A long ball screw needs support at its free end, where it must be able to grow. The plate closes the end of the axis base; x runs outward from the base's end face, y from the centre and z from the underside.

- Bearing: 35 mm outside, 11 wide, fixed on the shaft from x −1 to 10. The shaft ends at x 12.7. Both may move 1 mm further out.
- Base: 170 wide up to z 41 and 138 wide up to z 62. M6 threads, 17 deep, at y ±76.5, z 33.5 and y ±67, z 8.5. Two 6 mm dowels stand 7 proud at y ±72, z 20.5.
- Two buffers with M5 studs, 7.5 long, at y ±38, z 52, facing the carriage. Together they may push outward with 3,825 N.
- A dust strip is clamped on top at z 62, by M3 screws at x 6.5, y ±40.
- Dusty air, 5 to 40 °C; 300 a year.

Growth of the screw sets the depth. The 35 mm seat is 12.5 deep, so the bearing reaches 10 mm into it and has 2.5 mm behind it. A 28 mm relief goes on to 14.5, which leaves the shaft end 1.8 mm for the 1 mm it needs. With a 16 mm plate, 1.5 mm of metal then closes the bore against dust, and no separate cap is needed.

The plate is milled from 6061-T6 and anodised. Bearing seat and dowel holes are cut in one set-up, because they alone put the screw in line. One dowel has a reamed 6.03 hole; the other has a slot of that width pointing at it.

The buffers push above the four M6 screws and tilt the plate about its lower edge, so each upper screw takes 3,825 × 52 × 33.5 / (2 × (33.5² + 8.5²)) = 2,790 N, or 139 MPa on 20.1 mm². The heads are sunk 6.5 mm and bear on 9.5 mm of metal. The top lies flush with the walls at z 62, so the strip runs onto it flat.

The model, in build123d:

```python
"""End plate."""

from build123d import *

WIDTH = 170
SCREW_Z = 37
LEAD_IN = 0.5
SIDES = (-1, 1)
FORE = (1, 0, 0)
AFT = (-1, 0, 0)
LEFT = (0, 1, 0)
DOWN = (0, 0, -1)
PITCH = {3: 0.5, 4: 0.7, 5: 0.8, 6: 1, 8: 1.25}
CLEARANCE = {3: 3.4, 4: 4.5, 5: 5.5, 6: 6.6, 8: 9}
COUNTERBORE = {5: (9.5, 5.2), 6: (11, 6.5), 8: (14, 13)}
WALL_Y = 69
WALL_Z = 62
END_BOLTS = [(s * y, z) for s in SIDES for y, z in ((76.5, 33.5), (67, 8.5))]
END_DOWELS = [(s * 72, 20.5) for s in SIDES]
DOWEL_DEPTH = 10
DOWEL_SLIP = 6.03
DOWEL_SLOT = 2  # each screw support sits on one dowel by a reamed hole, and on the other by a slot of the same width
M3_THREAD = 6
SHOULDER_Z = 42
END_T = 16
FAR_D = 35
FAR_DEPTH = 12.5
FAR_RELIEF_D = 28
FAR_RELIEF = 14.5
BUFFERS = [(s * 38, 52) for s in SIDES]
BUFFER_THREAD = 9
SHOULDER_HOLES, SHOULDER_HOLE_D, SHOULDER_HOLE_DEPTH = [(END_T / 2, s * 79.5, SHOULDER_Z) for s in SIDES], 2, 2
CLAMP_X = 6.5
CLAMP_SCREW_Y = 40


def at(point, way, x=None):
    """A place whose z axis points along way."""
    return Location(Plane(point, x_dir=x, z_dir=way))


def on_face(x, pattern):
    """A pattern of (y, z) on the face at x."""
    return [(x, y, z) for y, z in pattern]


def mirrored(half):
    """The corners of an outline that is symmetric about its second axis."""
    return half + [(-c[0], *c[1:]) for c in reversed(half)]


def outline(corners, plane=Plane.XY):
    """A sketch through corners (u, v) or (u, v, radius)."""
    with BuildSketch(plane) as sketch:
        Polygon(*[c[:2] for c in corners], align=None)
        for radius in sorted({c[2] for c in corners if len(c) > 2}):
            spots = [Vector(c[:2]) for c in corners if c[2:] == (radius,)]
            fillet([v for v in sketch.vertices() if any((Vector(v) - p).length < 1e-4 for p in spots)], radius)
    return sketch.sketch


def rod(points, way, d, length, mode=Mode.ADD):
    """Cylinders that start at points and run along way."""
    with Locations(*[at(p, way) for p in points]):
        Cylinder(d / 2, length, align=(Align.CENTER, Align.CENTER, Align.MIN), mode=mode)


def hole(points, way, d, depth, lead_in=0):
    rod(points, way, d, depth, Mode.SUBTRACT)
    if lead_in:
        with Locations(*[at(p, way) for p in points]):
            Cone(d / 2 + lead_in, d / 2, lead_in, align=(Align.CENTER, Align.CENTER, Align.MIN), mode=Mode.SUBTRACT)


def tap_drill_depth(m, depth):
    return depth + 2 * PITCH[m]


def tapped(points, way, m, depth):
    hole(points, way, m, depth)
    hole(points, way, m - PITCH[m], tap_drill_depth(m, depth))


def reamed(points, way, d, depth):
    """A dowel hole, with the pilot drill running 1 deeper."""
    hole(points, way, d, depth, 0.3)
    hole(points, way, round(d) - 0.2, depth + 1)


def counterbored(points, way, m, through):
    hole(points, way, CLEARANCE[m], through)
    hole(points, way, *COUNTERBORE[m])


def end_outline(half_width, height):
    return mirrored([(WIDTH / 2, 0, 0.5), (WIDTH / 2, SHOULDER_Z), (half_width, SHOULDER_Z), (half_width, height)])


def dowel_seats(way):
    """In a support's joint face. The slot points at the hole, and takes up the scatter of the dowels' spacing."""
    reamed(on_face(0, END_DOWELS[:1]), way, DOWEL_SLIP, DOWEL_DEPTH)
    for width, depth, taper in ((DOWEL_SLIP, DOWEL_DEPTH, 0), (DOWEL_SLIP + 2 * LEAD_IN, LEAD_IN, 45)):
        with BuildSketch(Plane((0, *END_DOWELS[1]), x_dir=LEFT, z_dir=way)) as slot:
            SlotCenterToCenter(DOWEL_SLOT, width)
        extrude(slot.sketch, depth, taper=taper, mode=Mode.SUBTRACT)


with BuildPart() as plate:
    extrude(outline(end_outline(WALL_Y, WALL_Z), Plane.YZ), END_T, dir=FORE)
    hole([(0, 0, SCREW_Z)], FORE, FAR_D, FAR_DEPTH, LEAD_IN)
    hole([(0, 0, SCREW_Z)], FORE, FAR_RELIEF_D, FAR_RELIEF)
    counterbored(on_face(END_T, END_BOLTS), AFT, 6, END_T)
    dowel_seats(FORE)
    tapped(on_face(0, BUFFERS), FORE, 5, BUFFER_THREAD)
    tapped([(CLAMP_X, s * CLAMP_SCREW_Y, WALL_Z) for s in SIDES], DOWN, 3, M3_THREAD - 1)
    hole(SHOULDER_HOLES, DOWN, SHOULDER_HOLE_D, SHOULDER_HOLE_DEPTH)

result = plate.part
```
